Two flat arms run from a prosthetic elbow into a hollow plastic forearm. Near the elbow, this part ties them together and holds the forearm's shell.

Datum: the forearm's axis; x along it from this part's middle, y sideways, z toward the back of the arm.

- The arms' inner faces are at y = ±30. M2.5 screws come through them at x = ±4, z = 0. The arms are 12 mm deep.
- The shell is round inside, 34.37 mm in radius at x = 7.5 and 34.52 at x = −7.5. Two M3 screws come in from the back at x = ±4, y = 0.
- Leads up to 2 mm thick pass along the forearm between y = −22 and −10, z = 7 and 18.
- When someone shoves the hand sideways, the shell pushes with 480 N in y at its screws.
- Keep within 20 mm of length. 200 are needed yearly.

The piece has to reach three places, both arms and the shell's back, and leave the space between them open. That gives an inverted T, milled from 6061-T6 plate in one outline and 15 mm long for the two screws in a row.

The cross bar is 5 mm deep and thickens to 10 mm pads at its ends, where the M2.5 threads go in 6.4 mm. The upright is 6 mm thick, which leaves the leads free room beside it. Its top is rounded to 34.35 mm, just under the shell, so the M3 screws hardly bend the plastic when tightened.

The sideways shove sizes the upright: radii of 6 mm thicken its foot, and just above them 480 N × 25.9 mm on a section of 15 × 6 mm is 138 MPa, against about 275 at yield.

CAD program (CadQuery, mm):

```python
"""Bridge."""

import cadquery as cq

ARM_IN = 30
ARM_SCREWS = (51.5, 59.5)
BRIDGE, BRIDGE_AT, BRIDGE_PAD, BRIDGE_BAR_T, BRIDGE_FIN_W, BRIDGE_TOP = (15, 10), 55.5, 9, 5, 6, 34.35
PITCH = {1.6: 0.35, 2: 0.4, 2.5: 0.45, 3: 0.5}


def tapped(d, depth):
    """A blind tapped hole, down from z = 0, with its drilled run-out and the drill's point."""
    core, end = d - PITCH[d], -depth - 2 * PITCH[d]
    return (
        cq.Workplane("XZ")
        .polyline([(0, 0), (d / 2, 0), (d / 2, -depth), (core / 2, -depth), (core / 2, end), (0, end - 0.3 * core)])
        .close()
        .revolve(360, (0, 0, 0), (0, 1, 0))
    )


def bridge_body(length, top):
    """An inverted T across the forearm: the arms are screwed to its ends, the shell to its top."""
    end, bar, fin, pad = BRIDGE[1] / 2, BRIDGE_BAR_T / 2, BRIDGE_FIN_W / 2, ARM_IN - BRIDGE_PAD
    right = [(pad - 5, -bar), (pad, -end), (ARM_IN, -end), (ARM_IN, end), (pad, end), (pad - 5, bar), (fin, bar), (fin, 40)]
    return (
        cq.Workplane("YZ")
        .polyline(right + [(-y, z) for y, z in reversed(right)])
        .close()
        .extrude(length / 2, both=True)
        .edges("|X")
        .filter(lambda e: abs(e.Center().y) < pad - 4 and abs(e.Center().z) < bar + 0.1)
        .fillet(6)
        .edges("|X")
        .filter(lambda e: abs(abs(e.Center().y) - pad) < 0.1)
        .fillet(2)
        .intersect(cq.Workplane("YZ").circle(top).extrude(length, both=True))
    )


length = BRIDGE[0]
top = BRIDGE_TOP
screws = [x - BRIDGE_AT for x in ARM_SCREWS]

tee = bridge_body(length, top)
for x in screws:
    tee = tee.cut(tapped(3, 8).translate((x, 0, top)))
    for side in (1, -1):
        hole = tapped(2.5, 6.4).rotate((0, 0, 0), (1, 0, 0), -90 * side)
        tee = tee.cut(hole.translate((x, side * ARM_IN, 0)))

result = tee
```
